We need the end cap of a drone's slide-in battery. It closes the case, holds the cells and is what the hand pulls on (allow 30 N). x is from the centre plane, y rearward, z above ground.

- Case: its flange fills x ±29.2, z 53 to 112.3, y 90.4 to 96.5, with 1.75 mm pilot holes at x ±20, z 55.8 and 109.5.
- Cells end at y 96.5, within x ±28 and z 58.5 to 106.8. Foam pads there, 2.5 mm thick, want squeezing to 1.7 mm.
- Latch arms on both sides, z 84 to 102, reach y 97. Pressed to release the pack, their inner faces swing in as far as x ±29.3.
- A fixed button boss, 11.2 mm across at x 0, z 51.2, ends at y 99.5.
- The fuselage's rear face at y 90 must stop the cap if the pack is pushed too far. A cover overhangs at z 114.

It lives outdoors; 200 a year.

The cap is a shallow tray of sintered PA12, painted because it is an outside face. It covers x ±32, z 51.8 to 113.5 and y 90.4 to 100, which keeps it 0.5 mm under the cover. Its rim starts at y 90.4, so it meets the fuselage after 0.4 mm of overtravel.

A 6.1 mm deep pocket takes the flange with 0.2 mm of play. A second step, 1.7 mm deep, gives the foam its squeezed height and leaves a 1.8 mm end wall, or 1.3 mm under the rear face's grooves.

Four 2.2 mm tapping screws share the 30 N pull, 7.5 N each. Their heads sink into 4.6 mm counterbores with 1.6 mm of nylon beneath. The sides are open from z 83.5 to 102.5, back to x ±29.2, so the latches can swing. A 12.2 mm notch clears the button boss. Four grooves, 0.5 mm deep, cross the rear face, but the pull is square to that face, so they give the fingers no hold against it. That leaves the painted sides. If they were smooth, the 30 N pull would take a pinch of 38 N at a friction of 0.4, and at 0.2, in the wet, 75 N, which is more than many hands can give. So each side has two upright grooves, 1.6 mm wide and 1 mm deep, at y 93 and 96, from z 57 to 81, whose edges lie across the pull. With them a pinch of 38 N does in the wet too: friction holds 15 N, and the rear edges of the four side grooves take the other 15 N, about 4 N each. They leave 1.6 mm of the 2.6 mm side wall.

CAD program (build123d, mm):

```python
"""Battery cap."""

from functools import cache
from math import atan2, degrees, hypot
from build123d import *

SIDES = (1, -1)
TAP_CLEAR = 2.5


def both(*points):
    """Each point and its mirror image across the centre plane."""
    return [(side * p[0], *p[1:]) for p in points for side in SIDES]


BODY_REAR = 90
DECK_T = 1.6
TIE_SLOT = (11, 51.2)
PACK_HALF = 29.2
PACK_Z = (57.3, 108)
PACK_WALL = 1.2
PACK_END = 100
CELL_SIZE = (55, 82, 11)
CELL_Y = 14.5
FOAM_GAP = 1.7
CASE_END = CELL_Y + CELL_SIZE[1]
OVERTRAVEL = 0.4
PACK_SCREWS, PACK_FLANGE, FLANGE_Y = both((20, PACK_Z[0] - 1.5), (20, PACK_Z[1] + 1.5)), 4.3, BODY_REAR + OVERTRAVEL
BUTTON_Z = TIE_SLOT[1]
BUTTON_BOSS_D = 11.2
LATCH_Z = (84, 102)


def rect(u0, u1, v0, v1, r=0):
    with BuildSketch() as sketch:
        with Locations(((u0 + u1) / 2, (v0 + v1) / 2)):
            RectangleRounded(abs(u1 - u0), abs(v1 - v0), r) if r else Rectangle(abs(u1 - u0), abs(v1 - v0))
    return sketch.sketch


def circles(d, at=((0, 0),), bore=0):
    with BuildSketch() as sketch:
        with Locations(*[tuple(p[:2]) for p in at]):
            Circle(d / 2)
            if bore:
                Circle(bore / 2, mode=Mode.SUBTRACT)
    return sketch.sketch


def slot(width, *points):
    """A slot with round ends along the points."""
    with BuildSketch() as sketch:
        for (u0, v0), (u1, v1) in zip(points, points[1:]):
            with Locations(((u0 + u1) / 2, (v0 + v1) / 2)):
                SlotCenterToCenter(hypot(u1 - u0, v1 - v0), width, rotation=degrees(atan2(v1 - v0, u1 - u0)))
    return sketch.sketch


def pad(sketch, axis, start, end, on=Location(), mode=Mode.ADD):
    """Extrudes along x (sketch in y, z), y (sketch in x, z) or z (sketch in x, y)."""
    low, high = sorted((start, end))
    plane = {"x": Plane.YZ.offset(low), "y": Plane.XZ.offset(-high), "z": Plane.XY.offset(low)}[axis]
    place = on * plane.location
    return extrude(sketch.moved(place), high - low, dir=Plane(place).z_dir, mode=mode)


def cut(sketch, axis, start, end, on=Location()):
    return pad(sketch, axis, start, end, on, Mode.SUBTRACT)


@cache
def make_battery_cap():
    low, high = PACK_Z
    half, skirt = PACK_HALF + 2.8, PACK_FLANGE + 0.2
    with BuildPart() as cap:
        pad(rect(-half, half, low - skirt - 1, high + skirt + 1, 3), "y", FLANGE_Y, PACK_END)
        chamfer(cap.faces().sort_by(Axis.Y)[-1].edges(), 1.5)
        # Pockets for the case's flange and the cells' pads, and a notch for the power button's boss
        cut(rect(-PACK_HALF - 0.2, PACK_HALF + 0.2, low - skirt, high + skirt, 1.7), "y", FLANGE_Y, CASE_END)
        cut(rect(PACK_WALL - PACK_HALF, PACK_HALF - PACK_WALL, low + PACK_WALL, high - PACK_WALL, 0.4), "y", CASE_END, CASE_END + FOAM_GAP)
        cut(circles(BUTTON_BOSS_D + 1, [(0, BUTTON_Z)]), "y", FLANGE_Y, PACK_END)
        cut(circles(TAP_CLEAR, PACK_SCREWS), "y", CASE_END, PACK_END)
        cut(circles(4.6, PACK_SCREWS), "y", CASE_END + DECK_T, PACK_END)
        for side in SIDES:  # room for the latch arms
            cut(rect(side * PACK_HALF, side * half, LATCH_Z[0] - 0.5, LATCH_Z[1] + 0.5), "y", FLANGE_Y, PACK_END)
        for side in SIDES:  # upright grip grooves, across the pull
            for y in (93, 96):
                cut(slot(1.6, (y, 57.8), (y, 80.2)), "x", side * (half - 1), side * half)
        for k in range(4):  # grooves across the rear face
            cut(slot(1.6, (-18, 68 + 4 * k), (18, 68 + 4 * k)), "y", PACK_END - 0.5, PACK_END)
    return cap.part


result = make_battery_cap()
```
